Two rails, front and rear, carry the goods bay of a delivery robot between its uprights.

Datum: middle between the two uprights, on their outer face, level with the underside of the bay's plate.

- The uprights are 20 mm wide, with centres at x = ±185.
- A 4 mm steel pin stands 4 mm out of each upright. Its top is 20 mm below the datum and must set the rail's height.
- Each upright holds an M5 nut in its slot, 14 mm below the datum.
- The bay's plate lies on the rail and has M4 threads at x = ±70, 12 mm out from the uprights' face. They are reached from below.
- Load: up to 175 N on one rail, if the goods lie to one side.
- The plate should not sag visibly.
- 4,000 rails a year.

The rail needs an upright leg against the uprights and a level one under the plate, which is an ordinary angle. I saw it from 20 x 20 x 3 extruded 6063-T6 and drill it in a jig; no die or mould is needed.

The upright leg is 20 mm deep, so its lower edge rests on the pins and the level leg comes out exactly at the datum. The pins carry the weight; the M5 screws, in 5.5 mm holes 14 mm down, only hold the rail against the uprights. Two 4.5 mm holes at ±70 take the plate's screws.

As a beam over 370 mm it sees 175 x 370 / 8 = 8,100 N mm. On about 280 mm³ that is 29 MPa, with a sag near 0.4 mm. The length of 386 mm ends 2 mm inside the uprights' outer sides.

CAD program (build123d, mm):

```python
"""Bay rail, drawn upside down: its origin is the datum, and +z points down, toward the pins."""

import math
from build123d import *

CLEAR = {3: 3.4, 4: 4.5, 5: 5.5, 6: 6.6, 8: 9}  # ISO 273, medium
UPRIGHT_X = 185
RAIL, RAIL_T, RAIL_L, RAIL_HOLE, RAIL_SCREW_X = 20, 3, 386, 12, 70
SLOT_NUT_L = 12
RAIL_DROP = RAIL - SLOT_NUT_L / 2


def blended(rows, plane=Plane.XZ, close=False):
    """Lines through rows (u, v), with an arc wherever a row gives a radius."""
    points, runs, edges = [Vector(*row[:2]) for row in rows], [], []
    for k, (row, here) in enumerate(zip(rows, points)):
        if len(row) < 3:
            runs.append([here])
            continue
        back, on = (points[k - 1] - here).normalized(), (points[(k + 1) % len(rows)] - here).normalized()
        half = math.acos(back.dot(on)) / 2
        reach, sag = row[2] / math.tan(half), row[2] / math.sin(half) - row[2]
        runs.append([here + back * reach, here + (back + on).normalized() * sag, here + on * reach])
    runs = [[plane.from_local_coords(p) for p in run] for run in runs]
    for k, run in enumerate(runs):
        if len(run) == 3:
            edges.append(Edge.make_three_point_arc(*run))
        if close or k + 1 < len(runs):
            edges.append(Edge.make_line(run[-1], runs[(k + 1) % len(runs)][0]))
    return edges


def outline(rows, plane=Plane.XZ):
    return Face(Wire(blended(rows, plane, close=True)))


def inset(rows, wall):
    """The rows of the face that lies a wall's thickness to the left of these."""
    ways = [(Vector(*b[:2]) - Vector(*a[:2])).normalized() for a, b in zip(rows, rows[1:])]
    moved = []
    for row, a, b in zip(rows, ways[:1] + ways, ways + ways[-1:]):
        point = Vector(*row[:2]) + Vector(-a.Y - b.Y, a.X + b.X) * (wall / (1 + a.dot(b)))
        moved.append((point.X, point.Y, *(r - wall * math.copysign(1, a.cross(b).Z) for r in row[2:])))
    return tuple(moved)


def walled(rows, wall):
    """The closed section of a wall whose one face runs through rows."""
    return (*rows, *inset(rows, wall)[::-1])


with BuildPart() as rail:
    extrude(outline(walled(((0, RAIL), (0, 0), (RAIL, 0)), RAIL_T), Plane.YZ), amount=RAIL_L / 2, both=True)
    with Locations((-RAIL_SCREW_X, RAIL_HOLE), (RAIL_SCREW_X, RAIL_HOLE)):
        Hole(CLEAR[4] / 2)
    with Locations(Plane.XZ), Locations((-UPRIGHT_X, RAIL_DROP), (UPRIGHT_X, RAIL_DROP)):
        Hole(CLEAR[5] / 2)

result = rail.part
```
